A robot arm's 25 mm shoulder shaft turns in two thin ball bearings, 25 x 37 x 7. I need the part that holds their inner rings apart.

Taking the lower bearing's underside as zero, the bearings occupy 0 to 7 and 18 to 25. Each inner ring's face reaches 28.8 in diameter, and the outer ring starts at 28.9. Around your part stands a fixed ring of 32 bore, with a wave washer on top; these two press the outer rings apart and take up differences in length.

Six M3 screws above clamp the whole stack of inner rings down onto the shaft's shoulder, and your part passes that clamping force on. With the arm stretched forward, allow for the payload as 10 N at the wafer's centre, about 500 mm out: a tilting moment of 5 N m. The shaft swings through 180° at up to 320°/s.

The joint sits below open wafers in clean air at 15 to 35 °C, so loose burrs are not acceptable. Two go into each robot, 600 a year.

The inner rings need a stiff, square column between them, and a plain turned ring is enough. I use stainless 303: it turns cleanly and won't rust beside the bearings. Tumbling takes off the burrs.

The length is 18 - 7 = 11. It needs no grinding to match, because the wave washer beside it sets the preload and absorbs small errors.

The outside is 28.5. That supports nearly the whole face of each inner ring, yet stays inside 28.8, so the spacer can't rub on an outer ring. It also turns 1.75 clear of the fixed ring. The bore is 25.1, which slides over the shaft and leaves the bearings to do the centring.

The section is π/4 x (28.5² - 25.1²) = 143 mm², against 30 mm² for six M3 threads. So the ring sees about a fifth of the screws' own stress. The payload's 5 N m would add only about 6 MPa, even if the ring took it all.

The model, in FreeCAD:

```python
"""Shoulder spacer. Its lower end is z = 0 here, 7 above the lower bearing's underside; SHOULDER_BEARING_ZS gives both bearings' undersides as heights in the robot."""

import FreeCAD as App
import Part
from FreeCAD import Vector

SHOULDER_BEARING_ZS = (804.5, 822.5)
BEARINGS = {684: (4, 5.6, 9, 4), 6000: (10, 15.1, 26, 8), 6001: (12, 17.1, 28, 8), 6804: (20, 23.8, 32, 7), 6805: (25, 28.8, 37, 7)}  # bore, over the inner ring, outside, width


def make_ring(bore, outside, height):
    ring = Part.makeCylinder(outside / 2, height)
    return ring.cut(Part.makeCylinder(bore / 2, height))


def inner_spacer(number, low, high):
    """The ring from the inner ring of a bearing that stands at `low` up to `high`."""
    bore, shoulder, _, width = BEARINGS[number]
    return make_ring(bore + 0.1, shoulder - 0.3, high - low - width)


result = inner_spacer(6805, *SHOULDER_BEARING_ZS)
Part.show(result)
```
